- Cylinder and backbone of a small gripper. Depths run from the rear face; heights from the cylinder's axis.
- Air: 0.7 MPa. The piston has a 12 mm seal. Its head starts 12 mm deep, and the parts on it reach 28.3 mm at full stroke.
- End cap: M14 x 1, with a 12 mm O-ring 10 mm deep.
- Return spring: 9 mm outside, ending 35.5 mm deep on the rod bush. The bush has a 9.6 x 1 mm flange and an 8 mm press seat reaching 45.3 mm. The spring chamber is vented.
- Two frame plates, 30 mm wide and 1.5 mm thick, 15 mm apart, from 33.2 mm forward. Two 5.5 mm rivets at 38.7 mm, ±10 mm, clamp them.
- Bracket: two M4 screws, ±11 mm, 5.5 mm below the axis, reaching 7 mm in.
- Sensor holder: 6 x 6 x 17 mm, its inner face 7 mm off the axis, from 13.1 mm deep. It slides 1.3 mm either way and is clamped by two M4 x 5 set screws. Its lead, two 1 mm cores, runs back from it and leaves through the side 5.5 mm from the rear face.
- 1,500 a year.

At 1,500 a year a casting die would not save the machining, since every bore must be cut anyway. I mill the body from sawn 6061-T6 bar, 30 x 18 x 45.5 mm. All bores on the axis come from the rear in one set-up, so cap, piston and rod bush share one line.

The bores step down inward: M14 thread, 12 mm bore, 10 mm spring pocket, 8 mm bush seat. The thread's 13 mm core lets both seals pass, and a 30° lead-in then squeezes them gently.

The front steps down to 15 mm high, so the plates lie flush with the 18 mm body.

The sensor's side slot is 8 mm deep, which leaves 1 mm of wall to the bore. At 0.7 MPa that carries roughly 0.7 × 6 / 1 = 4 MPa. Beside the cap's thread the slot is only 6.5 mm deep, which keeps 1.5 mm there.

A 1.5 mm vent enters the pocket just behind the bush's flange.

The part in CadQuery (millimetres):

```python
"""Body."""

from math import radians, tan
import cadquery as cq

M4 = 4
M4_CORE = 3.3
BOLT_Y, BOLT_Z = 11, -5.5  # bracket screws, from the cylinder's axis
BOLT_THREAD = 8.2
BOLT_DRILLED = 10.3
BODY_L, BODY_W, BODY_H, BODY_EDGE_R, BODY_CHAMFER = 45.5, 30, 18, 0.5, 0.4
STEP_AT, STEP_CHAMFER, FRAME_GAP = 33, 0.3, 15
BORE, BORE_DEPTH = 12, 29
POCKET_D, POCKET_DEPTH = 10, 36.5  # the return spring's pocket
CAP_THREAD, CAP_PITCH, CAP_TAPPED, CAP_BORE_DEPTH = 14, 1, 6.5, 8  # M14 x 1, whose core clears both seals on their way in
LEAD_IN, LEAD_IN_ANGLE, THREAD_MOUTH = 0.3, 30, 0.2
BUSH_SEAT = 8
VENT_D, VENT_AT = 1.5, 34.7
SLOT_FRONT, SLOT_W, SLOT_Z = 34.5, 6.2, 0.5  # the sensor's slot in the far side
SLOT_REAR, SLOT_DEPTH = 3.5, 6.5
BED_REAR, BED_DEPTH = 8.7, 8  # the slot's deeper part, on which the holder slides
LOCK_AT = (15, 24)
LOCK_Y = 10
DRILL_POINT = 140
SLEEVE_X = -38.7
SLEEVE_Y = 10
SLEEVE_HOLE = 5.6
LEAD_IN_L = LEAD_IN / tan(radians(LEAD_IN_ANGLE))
CAP_BORE = CAP_THREAD - CAP_PITCH
SLEEVES = [(SLEEVE_X, side * SLEEVE_Y) for side in (1, -1)]
BOLTS = [(side * BOLT_Y, BOLT_Z) for side in (1, -1)]
SLOT_STEPS = [(SLOT_REAR, SLOT_DEPTH), (BED_REAR, BED_DEPTH)]


def point_length(d, angle=DRILL_POINT):
    return d / 2 / tan(radians(angle / 2))


def half_section(points, plane):
    """The outline of a turned shape, as (radius, height) corners."""
    return cq.Workplane(plane).polyline(points).close()


def tapped_outline(thread, drilled):
    """A blind M4 hole as (radius, depth) corners, with its countersink, its tap drill and the drill's point."""
    return [
        (0, 0), (M4 / 2 + THREAD_MOUTH, 0), (M4 / 2, THREAD_MOUTH), (M4 / 2, thread),
        (M4_CORE / 2, thread), (M4_CORE / 2, drilled), (0, drilled + point_length(M4_CORE)),
    ]


def rear(y, z):
    """The plane of a hole's half section, its depth running in from the rear face."""
    return cq.Plane(origin=(0, y, z), xDir=(0, 1, 0), normal=(0, 0, 1))


bore = [
    (0, 0), (CAP_THREAD / 2 + THREAD_MOUTH, 0), (CAP_THREAD / 2, THREAD_MOUTH), (CAP_THREAD / 2, CAP_TAPPED), (CAP_BORE / 2, CAP_TAPPED),
    (CAP_BORE / 2, CAP_BORE_DEPTH), (BORE / 2 + LEAD_IN, CAP_BORE_DEPTH), (BORE / 2, CAP_BORE_DEPTH + LEAD_IN_L),
    (BORE / 2, BORE_DEPTH), (POCKET_D / 2, BORE_DEPTH), (POCKET_D / 2, POCKET_DEPTH),
    (BUSH_SEAT / 2 + LEAD_IN, POCKET_DEPTH), (BUSH_SEAT / 2, POCKET_DEPTH + LEAD_IN), (BUSH_SEAT / 2, BODY_L), (0, BODY_L),
]
body = (
    cq.Workplane("YZ")
    .rect(BODY_W, BODY_H)
    .extrude(-BODY_L)
    .edges("|X")
    .fillet(BODY_EDGE_R)
    .faces(">X")
    .edges()
    .chamfer(BODY_CHAMFER)
)
# Seats of the frame plates
seat = (
    cq.Workplane("XZ")
    .polyline([
        (-BODY_L, FRAME_GAP / 2), (-STEP_AT, FRAME_GAP / 2), (-STEP_AT, BODY_H / 2 - STEP_CHAMFER),
        (STEP_CHAMFER - STEP_AT, BODY_H / 2), (-BODY_L, BODY_H / 2),
    ])
    .close()
    .extrude(BODY_W / 2, both=True)
)
body = body.cut(seat).cut(seat.mirror("XY"))
body = body.cut(cq.Workplane("XY").pushPoints(SLEEVES).circle(SLEEVE_HOLE / 2).extrude(BODY_H / 2, both=True))
body = body.cut(half_section(bore, rear(0, 0)).revolve(360, (0, 0), (0, 1)))
for y, z in BOLTS:
    body = body.cut(half_section(tapped_outline(BOLT_THREAD, BOLT_DRILLED), rear(y, z)).revolve(360, (0, 0), (0, 1)))
# Vent of the spring chamber
body = body.cut(cq.Workplane("XZ").center(-VENT_AT, 0).circle(VENT_D / 2).extrude(BODY_W / 2))
# Sensor slot, and the threads of its set screws
for end, depth in SLOT_STEPS:
    body = body.cut(
        cq.Workplane("XZ", origin=(0, BODY_W / 2, 0))
        .center(-(end + SLOT_FRONT) / 2, SLOT_Z)
        .slot2D(SLOT_FRONT - end, SLOT_W)
        .extrude(depth)
    )
body = (
    body.copyWorkplane(cq.Workplane("XY", origin=(0, 0, BODY_H / 2)))
    .pushPoints([(-at, LOCK_Y) for at in LOCK_AT])
    .cskHole(M4, M4 + 2 * LEAD_IN, 90, depth=BODY_H / 2 - SLOT_Z)
)

result = body
```
